A vacuum chamber, 673 mm wide, 603 deep and 533 high inside, needs its two side walls; 80 are made a year. Full atmosphere presses on the outside while oxygen or fluorine plasma burns inside. Sag should stay under 1 mm.

Datum is the inner face, at mid-height, level with the back wall's inner face. Floor, ceiling and back wall are of aluminium 6061-T6 and have rebates 3 mm deep to receive the wall; in front it butts against a flange 578 mm from the datum. Joints are welded continuously inside and stitched outside.

The inner face carries, at heights of ±177.8 mm, two support rails on M6 screws 234 and 474 mm forward and, on one wall, a conductor bar on M6 screws at 284 and 364. The other wall takes earth straps on M5 screws at 284 and 364 mm, at heights of -133.35, 44.45 and 222.25. No thread may pierce the wall.

The atmosphere puts 33 kN on this wall. As a 603 x 533 mm plate merely supported at its edges, 25 mm of 6061-T6, the alloy it is welded to, sags 0.4 mm and bears about 16 MPa. That meets the limit and leaves depth for blind threads: the deepest hole, 18 mm with its core, still has 7 mm of metal behind it.

The plate is milled to 581 x 539 mm, so that it enters the three rebates by 3 mm. They locate it for welding and carry the air load, which the welds then needn't do alone. Outer edges at top, bottom and rear have 6 mm bevels for the stitch welds. At the flange a 3 mm bevel on the inner edge takes the continuous weld.

Both walls get every thread, although each uses only some. The M6 patterns are symmetrical about mid-height, so one part turned over serves the opposite side. The threads are cut in the loose plate, while a spindle can still reach them.

CAD program (FreeCAD, mm):

```python
"""Chamber side. Its inner face lies in x = 0."""

import FreeCAD as App
import Part
from FreeCAD import Vector

X, Y, Z = Vector(1, 0, 0), Vector(0, 1, 0), Vector(0, 0, 1)
BOTH = (-1, 1)
PITCH = {3: 0.5, 4: 0.7, 5: 0.8, 6: 1, 8: 1.25, 10: 1.5, 12: 1.75, 16: 2}
ROOM_D = 603
ROOM_H = 533
WALL = 25
FACE_Y = 820
BACK_Y = FACE_Y - ROOM_D
BOX_L = ROOM_D - WALL
REBATE = 3
WELD_BEVEL = 6
SIDE_Z = ROOM_H / 2 + REBATE
SHELF_T = 12.7
SHELF_GAP = 76.2
SHELVES = 6
SHELF_Y = 541
SHELF_PITCH = SHELF_T + SHELF_GAP
LEVELS = [(k - (SHELVES - 1) / 2) * SHELF_PITCH for k in range(SHELVES)]
SUPPORT_Y = (SHELF_Y - 90, SHELF_Y + 150)  # the support rails: less than half a shelf's depth apart, so that a shelf can't tip as it slides in
RAIL_SCREW = 2 * SHELF_PITCH
BUS_SCREW = 40
STRAP_TAP = 12


def drill(d, places, way, depth):
    return [Part.makeCylinder(d / 2, depth, place, way) for place in places]


def tap(d, places, way, depth):
    """Blind tapped holes; the core drill goes three pitches further."""
    return drill(d, places, way, depth) + drill(round(d - PITCH[d], 1), places, way, depth + 3 * PITCH[d])


def prism(outline, way):
    """A polygon, extruded along a vector."""
    return Part.Face(Part.makePolygon(outline + outline[:1])).extrude(way)


def corners_of(u, v):
    return [(i * u, j * v) for i in BOTH for j in BOTH]


WALL_SECTION = [(-REBATE, 0), (BOX_L - REBATE, 0), (BOX_L, REBATE), (BOX_L, WALL), (WELD_BEVEL - REBATE, WALL), (-REBATE, WALL - WELD_BEVEL)]

plate = prism([Vector(depth, y, -SIDE_Z) for y, depth in WALL_SECTION], Z * (2 * SIDE_Z))
for side in BOTH:  # bevels for the outer stitch welds
    bevel = [(WALL, side * SIDE_Z), (WALL - WELD_BEVEL, side * SIDE_Z), (WALL, side * (SIDE_Z - WELD_BEVEL))]
    plate = plate.cut(prism([Vector(x, -REBATE, z) for x, z in bevel], Y * (BOX_L + REBATE)))

holes = tap(6, [Vector(0, y - BACK_Y, side * RAIL_SCREW) for y in SUPPORT_Y for side in BOTH], X, 12)
holes += tap(6, [Vector(0, SHELF_Y - BACK_Y + y, z) for y, z in corners_of(BUS_SCREW, RAIL_SCREW)], X, 15)  # the RF bus on one wall
holes += tap(5, [Vector(0, SHELF_Y - BACK_Y + side * BUS_SCREW, z) for z in LEVELS[1::2] for side in BOTH], X, STRAP_TAP)  # the ground straps on the other

result = plate.cut(holes).removeSplitter()
Part.show(result)
```
